A two-wheeled cat toy needs the top half of its body, 100,000 a year. From the axle's middle, y runs forward and z = 0 is the seam. The lower half is 34.2 mm wide at the axle, ends at y = −39.5, and has a lip 0.7 mm high, set in 1 mm. Its 1.7 mm screws reach z = 3.7 at (±8, 7.1) and (0, −34.4). The board's top, at z = −1.63, must be held down at (−11.9, −12.6) and (8.3, −6.7). A motor and its 6 mm pinion reach z = 8.2; the drive case is open over the pinion, at x = 9.6 to 13.4. Axle necks of 5 mm and a USB-C socket, 8.94 × 3.26, at (13.8, −25.3), turned −12°, cross the seam. The tail tows by a 0.7 mm wire ring, pulled with 30 N. Overturned, the toy runs on 13 mm radius wheels and this half's tail. Moulds have no slides.

ABS suits a moulded shell that is pawed and dropped. The back stands 10 mm above the axle; less its 1.5 mm wall, that leaves 0.3 mm over the motor. A frame inside closes the drive case's window, so that loose hair and wires stay off the pinion.

Three 3.6 mm bosses take the screws in tapered pilots of about 1.35 mm, and two posts reach below the seam to hold the board. A rebate takes the lip with 0.15 mm of play.

A teardrop fin of 4.1 mm radius stands about 2 mm proud near the tail and becomes the skid when the toy is upside down.

The tow loop rises from the seam, so it needs no slide. Its bar is 2 × 1.7 mm on a 3.5 mm radius. A straight pull of 30 N bends it to about 0.32 × 30 × 3.5 / 0.93 = 36 MPa, close to ABS's yield of about 40, so it needs a pull test.

CAD program (FreeCAD, mm):

```python
"""Upper shell."""

import math
import FreeCAD as App
import Part
from FreeCAD import Vector

WHEEL_R = 13
TRACK = 48.6
HUB_BOSS_END = -3.8
PITCH = 11  # tail down, resting on the skid
WALL, DRAFT, CORE_DRAFT, SHUT_OFF = 1.5, 2, 1, 3
BARREL_Y = 0.6
ROWS = [
    (BARREL_Y, 17.1, 10, 10, 0.5, 0.6),
    (-4, 16.8, 10, 9.7, 0.6, 0.5),
    (-8.5, 16.2, 10, 9.2, 1.0, 0.3),
    (-13, 15.6, 9.8, 8.6, 1.6, 0.1),
    (-17.5, 15.1, 9.5, 7.9, 2.2, 0),
    (-22, 14.7, 9.1, 7.1, 2.6, 0),
    (-26, 14.1, 8.5, 6.4, 2.9, 0),
]
TAIL_Y, TAIL_NARROW, TAIL_FALL = -39.5, 0.12, 0.27
FIN_R, FIN_LONG, FIN_BLEND = 4.1, 10.5, 1.5
FIN_Y, FIN_Z, FIN_RISE = -28.4, 6.1, 16
SKID_Y, SKID_RISE = -26, 18  # the fin's twin under the belly
SKID_Z = (FIN_R - WHEEL_R - SKID_Y * math.sin(math.radians(PITCH))) / math.cos(math.radians(PITCH))
LOOP_Y, LOOP_R, LOOP_WIDE, LOOP_HIGH, LOOP_ROUND = -38.3, 3.5, 2, 1.7, 0.6
LIP_INSET, LIP_HIGH, LIP_PLAY = 1, 0.7, 0.15
PORT_X, PORT_Y, PORT_TURN, PORT_WIDE, PORT_HIGH = 13.8, -25.3, -12, 9.3, 3.6  # mouth of the USB-C socket
SCREWS = [(-8, 7.1), (8, 7.1), (0, -34.4)]
PILOT_D, BOSS_D = 1.35, 3.6
RIB = 0.9
MODULE = 0.4
TEETH = 13
CENTRES = MODULE * TEETH
MOTOR_D = 6
CASE_WALL = 1
CASE_HIGH = 7.3
POCKET_R, POCKET_FROM, POCKET_TO = 3.3, 9.6, 13.4
NECK_D, NECK_X, NECK_PLAY = 5, TRACK / 2 + HUB_BOSS_END - 0.6, 0.2
CRADLE_R = MOTOR_D / 2 + CASE_WALL
CRADLE_PLAY, HOOD_PLAY = 0.2, 0.1
NOSE_RIBS = (-3, 3)
USB_HIGH = 3.26
BOARD_T = 0.8
BOARD_TOP = -USB_HIGH / 2
BOARD_Z = BOARD_TOP - BOARD_T
PEG_POST = (-11.9, -12.6)
HOLD_DOWNS = [PEG_POST, (8.3, -6.7)]
HOLD_DOWN_D = 2.1
PORT = App.Placement(Vector(PORT_X, PORT_Y, 0), App.Rotation(Vector(0, 0, 1), PORT_TURN))  # x points out of the socket


def slope(degrees):
    return math.tan(math.radians(degrees))


def section(y, wide, high, edge, rise, side):
    """Half of the body's outline at y: the back (side 1) or the belly (side -1)."""
    shoulder, corner = high - edge, wide - slope(DRAFT) * high - 1.25 * edge
    flank = [(wide - slope(DRAFT) * z, z) for z in (0, 0.6 * shoulder, shoulder)]
    right = [*flank, (corner, high + rise), (0.6 * corner, high)]
    poles = [Vector(x, y, side * z) for x, z in right] + [Vector(-x, y, side * z) for x, z in reversed(right)]
    spline = Part.BSplineCurve()
    spline.buildFromPolesMultsKnots(poles, [4, 1, 1, 1, 1, 1, 1, 4], [float(k) for k in range(8)], False, 3)
    return Part.Wire([spline.toShape(), Part.makeLine(poles[-1], poles[0])])


def on_seam(face):
    return abs(face.CenterOfMass.z) < 1e-3


def skin(side, inset=0):
    """One half of the body, solid, and smaller all round by inset: a barrel in front, lofted to the round tail."""
    rows = [(y, wide - inset, (back if side > 0 else belly) - inset, max(edge - 0.4 * inset, 0.25), rise)
            for y, wide, back, belly, edge, rise in ROWS]
    y, wide, high, edge, _ = rows[-1]
    for turn in range(14, 85, 14):
        c, s = math.cos(math.radians(turn)), math.sin(math.radians(turn))
        fall = c * (1 - TAIL_FALL * s)
        rows.append((y + (TAIL_Y + inset - y) * s, wide * c * (1 - TAIL_NARROW * s * c), high * fall, edge * fall, 0))
    sections = [section(*row, side) for row in rows]
    body = Part.makeLoft(sections, True, False, False, 8)
    barrel = Part.Face(sections[0]).revolve(Vector(0, BARREL_Y, 0), Vector(-side, 0, 0), 90)
    half = body.fuse(barrel)
    # close the seam with a single flat face
    rim = [e for f in half.Faces if on_seam(f) for e in f.Edges if abs(e.CenterOfMass.y - BARREL_Y) > 1e-3]
    seam = Part.Face(Part.Wire(Part.sortEdges(rim)[0]))
    hull = Part.makeShell([f for f in half.Faces if not on_seam(f)] + [seam])
    hull.sewShape()
    return Part.Solid(hull)


def plan(side, inset):
    """The outline of skin() on the seam."""
    return [f for f in skin(side, inset).Faces if on_seam(f)][0]


def fin(side, inset=0):
    """The teardrop on the back (side 1), or the skid under the belly (side -1)."""
    y, z, rise = (FIN_Y, FIN_Z, FIN_RISE) if side > 0 else (SKID_Y, SKID_Z, -SKID_RISE)
    r, cone = FIN_R - inset, math.asin(FIN_R / FIN_LONG)
    tangent = Vector(0, r * math.sin(cone), -side * r * math.cos(cone))
    back = Vector(0, -r, 0)
    lines = Part.makePolygon([tangent, Vector(0, r / math.sin(cone), 0), back])
    arc = Part.Arc(back, Vector(0, 0, -side * r), tangent).toShape()
    drop = Part.Face(Part.Wire(lines.Edges + [arc])).revolve(Vector(0, 0, 0), Vector(0, 1, 0), 360)
    drop.Placement = App.Placement(Vector(0, y, z), App.Rotation(Vector(1, 0, 0), rise))
    return drop


def finned(side):
    half = skin(side).fuse(fin(side)).removeSplitter()
    blend = [e for e in half.Edges if e.BoundBox.YMax < -10 and side * e.CenterOfMass.z > 3]
    return half.makeFillet(FIN_BLEND, blend)


def pin(x, y, z, d, long, draft=CORE_DRAFT):
    """A drafted pin, d across at its tip at z; its root lies long above it (below, if negative)."""
    return Part.makeCone(d / 2, d / 2 + abs(long) * slope(draft), abs(long),
                         Vector(x, y, z), Vector(0, 0, math.copysign(1, long)))


def drafted(wide, deep, long, draft):
    """A block, wide by deep at z = 0, that narrows by draft over its height long (downward, if negative)."""
    x, z, less = wide / 2, deep / 2, abs(long) * slope(draft)
    block = Part.makeWedge(-x, 0, -z, less - z, less - x, x, abs(long), z, z - less, x - less)
    return block.rotated(Vector(0, 0, 0), Vector(1, 0, 0), math.copysign(90, long))


def rib(x, y0, y1, z, long):
    """A drafted rib from y0 to y1, with its edge at z and its root long above it (below, if negative)."""
    return drafted(RIB, abs(y1 - y0), long, -CORE_DRAFT * 0.6).translated(Vector(x, (y0 + y1) / 2, z))


def gear_hood(side):
    """A frame on the shell's wall that shuts the window over a pinion: the right one above, the left one below."""
    long, wide = POCKET_TO - POCKET_FROM, 2 * math.sqrt(POCKET_R ** 2 - (CASE_HIGH - CENTRES - 0.2) ** 2)
    outer = drafted(long + 2 * RIB, wide + 2 * RIB, side * 4, -CORE_DRAFT)
    inner = drafted(long, wide, side * 4, CORE_DRAFT)
    hood = outer.cut(inner).translated(Vector(side * (POCKET_FROM + long / 2), 0, side * (CASE_HIGH - 0.3)))
    for half in (-1, 1):
        hood = hood.cut(case_bounds(half, HOOD_PLAY))
    return hood


def openings(side):
    """The half holes in a shell's rim, for the axle necks and the socket; each is open toward the other shell."""
    neck, reach = NECK_D + NECK_PLAY, ROWS[0][1] + 1
    holes = []
    for place, wide, high, far in ((App.Placement(), neck, neck, reach), (PORT, PORT_WIDE, PORT_HIGH, 3)):
        r, flat = high / 2, (wide - high) / 2
        corners = [Vector(-far, y, -side * z)
                   for y, z in ((-wide / 2, 0), (-wide / 2, high), (wide / 2, high), (wide / 2, 0))]
        edges = Part.makePolygon(corners).Edges
        if wide == high:
            edges.append(Part.Arc(corners[3], Vector(-far, 0, side * r), corners[0]).toShape())
        else:
            c = r * math.sqrt(0.5)
            right, left = Vector(-far, flat, side * r), Vector(-far, -flat, side * r)
            edges.append(Part.Arc(corners[3], Vector(-far, flat + c, side * c), right).toShape())
            edges.append(Part.makeLine(right, left))
            edges.append(Part.Arc(left, Vector(-far, -flat - c, side * c), corners[0]).toShape())
        hole = Part.Face(Part.Wire(edges)).extrude(Vector(2 * far, 0, 0))
        hole.Placement = place
        holes.append(hole)
    return holes


def case_bounds(side, play=0):
    """The drafted block to which half of the drive case is cut, so that it fits between the shells."""
    block = drafted(2 * NECK_X + 2, 2 * (CASE_HIGH + play), 2 * CRADLE_R, SHUT_OFF)
    return block.rotated(Vector(0, 0, 0), Vector(1, 0, 0), -90 * side)


pieces = []
for x, y in SCREWS:
    pieces.append(pin(x, y, 0, BOSS_D, 11))
    pieces.append(rib(x, y, y + math.copysign(6, y), LIP_HIGH + 2 * LIP_PLAY, 10))
for x, y in HOLD_DOWNS:
    pieces.append(pin(x, y, BOARD_TOP, HOLD_DOWN_D, 12, 0.6))
pieces.append(gear_hood(1))
for x in NOSE_RIBS:
    pieces.append(rib(x, CRADLE_R + CRADLE_PLAY, 12, LIP_HIGH + 2 * LIP_PLAY, 10))
inside = pieces[0].multiFuse(pieces[1:]).removeSplitter()
inside = inside.common(skin(1, WALL / 2).fuse(pin(0, -15, 0, 60, BOARD_Z)))

# tow loop
foot, top = LOOP_WIDE / 2, LOOP_WIDE / 2 - LOOP_HIGH * slope(DRAFT)
bar = Part.makePolygon([Vector(LOOP_R + x, LOOP_Y, z) for x, z in
                        ((-foot, 0), (foot, 0), (top, LOOP_HIGH), (-top, LOOP_HIGH), (-foot, 0))])
loop = Part.Face(bar).revolve(Vector(0, LOOP_Y, 0), Vector(0, 0, -1), 180)
loop = loop.makeFillet(LOOP_ROUND, [e for e in loop.Edges if e.BoundBox.ZMin > LOOP_HIGH - 0.01
                                    and isinstance(e.Curve, Part.Circle)])

shell = finned(1).fuse(loop).removeSplitter()
shell = shell.cut(skin(1, WALL))
shell = shell.cut(fin(1, WALL))
shell = shell.cut(plan(1, LIP_INSET - LIP_PLAY).extrude(Vector(0, 0, LIP_HIGH + LIP_PLAY)))  # rebate for the lip
for hole in openings(1):
    shell = shell.cut(hole)
shell = shell.fuse(inside).removeSplitter()
core = skin(1, WALL - 0.2)
for x, y in SCREWS:
    shell = shell.cut(pin(x, y, 8, PILOT_D - 0.1, -8, 0.5).common(core))  # cored to the wall
    shell = shell.cut(Part.makeCone(PILOT_D / 2 + 0.3, PILOT_D / 2 - 0.1, 0.4, Vector(x, y, 0)))

result = shell.removeSplitter()
Part.show(result)
```
